- Clamps a copper cable of 2.5 to 25 mm², up to 7 mm across, against a switch's fixed copper tail. A screw through this part bears on the tail and draws the part forward, so it never touches the strands.
- Datum: rotor axis, with x forward and y outward along the cable.
- Tail: x 5.3 to 7.2, 9.5 mm wide, ending at y 53.5. The cable lies behind it and needs a 7.2 mm opening, closing to 0.2 mm.
- Screw: M8 x 12 at y 50.5, along x, 4 Nm. Force: 4,000 / (0.14 x 8) = 3.6 kN.
- Room, travel included: x -7 to 21.5, 14.3 mm wide, y 43 to 56.1. Behind x -1.9 it ends at y 53.7. So it does below the insulating cable funnel, 9.6 mm across and centred at x 1.7.
- Cabinet air, sometimes damp.
- 120,000 a year.

The screw's 3.6 kN has to return from the thread to the far side of the cable, so the part is a closed frame round tail and cable. The tunnel is 10 mm wide and 9.2 mm deep, which leaves the 7.2 mm opening behind the tail.

The floor takes most of the bending. With a thin cable in the middle, its stress is 3,570 x 12 / 4 / (10.5 x 4.8² / 6) = 266 MPa at 4.8 mm thick. At 2 mm it would be over 1,500 MPa. The sides pull, at 3,570 / (2 x 2 x 10.5) = 85 MPa on average. But the screw lies 2.25 mm outward of their middle, which makes it 85 x (1 + 6 x 2.25 / 10.5) = 194 MPa at their outer edge. The floor's ends also turn as it bends, and put roughly 1,040 Nmm into each side: 1,040 / (10.5 x 2² / 6) = 149 MPa more. So 2 mm is enough only in a steel that yields above about 345 MPa.

The front block is 7 mm thick and gives the M8 thread over five turns, or about four with the tunnel closed. It rises to y 56 to leave metal round the hole. Floor and sides stop at y 53.5, so the floor passes under the cable funnel as the cage moves forward.

The shape is constant along the tunnel apart from that step, so it can be pressed and sintered in steel with little waste. It takes a copper-carbon grade with a yield strength of at least 390 MPa; plain sintered iron would give way. The cross thread is tapped afterwards, and zinc flake protects the surface.

The part in build123d (millimetres):

```python
"""Terminal cage. A rising clamp: the screw bears on the terminal's tail, and draws cage and conductor against its far side.

The origin is on the rotor axis, with X forward, Z outward along the cable (the brief's y) and Y across the cage.
"""

from build123d import *

CUT = Mode.SUBTRACT
SHELF = 43
COPPER = 1.9
TAIL_X = 5.3
MOUTH, TUNNEL_TOP = 7.2, 53.5  # passes IEC 60947-1 gauge B7: 25 mm2 stranded, 16 mm2 flexible
CAGE_BACK = -6.7
CAGE_FRONT = 14.3
CAGE_TOP = 56
CAGE_WIDTH = 10
CAGE_WALL = 2
CAGE_ROOT = 0.7
CAGE_NUT = TAIL_X + COPPER + 0.1
TERMINAL_Y = 50.5


def level(z):
    return Plane.XY.offset(z)


def span(x0, x1, y0, y1, mode=Mode.ADD):
    Polygon((x0, y0), (x1, y0), (x1, y1), (x0, y1), align=None, mode=mode)


def discs(places, radius, mode=Mode.ADD):
    with Locations(*places):
        Circle(radius, mode=mode)


def contour(*points):
    """A polygon; a point's third number is the radius of that corner."""
    Polygon(*[point[:2] for point in points], align=None)
    for x, y, radius in (point for point in points if len(point) == 3):
        fillet(vertices().sort_by_distance((x, y))[0], radius)


def cage_section():
    with BuildSketch() as tunnel:
        floor, side = TAIL_X - MOUTH, CAGE_WIDTH / 2
        contour((floor, -side, CAGE_ROOT), (CAGE_NUT, -side, 0.35), (CAGE_NUT, side, 0.35), (floor, side, CAGE_ROOT))
    with BuildSketch() as section:
        span(CAGE_BACK, CAGE_FRONT, -CAGE_WIDTH / 2 - CAGE_WALL, CAGE_WIDTH / 2 + CAGE_WALL)
        fillet(section.vertices(), 1.5)
        add(tunnel.sketch, mode=CUT)
    return section.face()


with BuildPart() as cage:
    with BuildSketch(level(SHELF)):
        add(cage_section())
    extrude(amount=CAGE_TOP - SHELF)
    with BuildSketch(level(TUNNEL_TOP)):  # out of a finger's reach under the cable mouth
        span(CAGE_BACK, CAGE_NUT, -CAGE_WIDTH, CAGE_WIDTH)
    extrude(amount=CAGE_TOP - TUNNEL_TOP, mode=CUT)
    with BuildSketch(Plane.YZ.offset(CAGE_FRONT)):
        discs([(0, TERMINAL_Y)], 4)
    extrude(amount=CAGE_NUT - CAGE_FRONT, mode=CUT)

result = cage.part
```
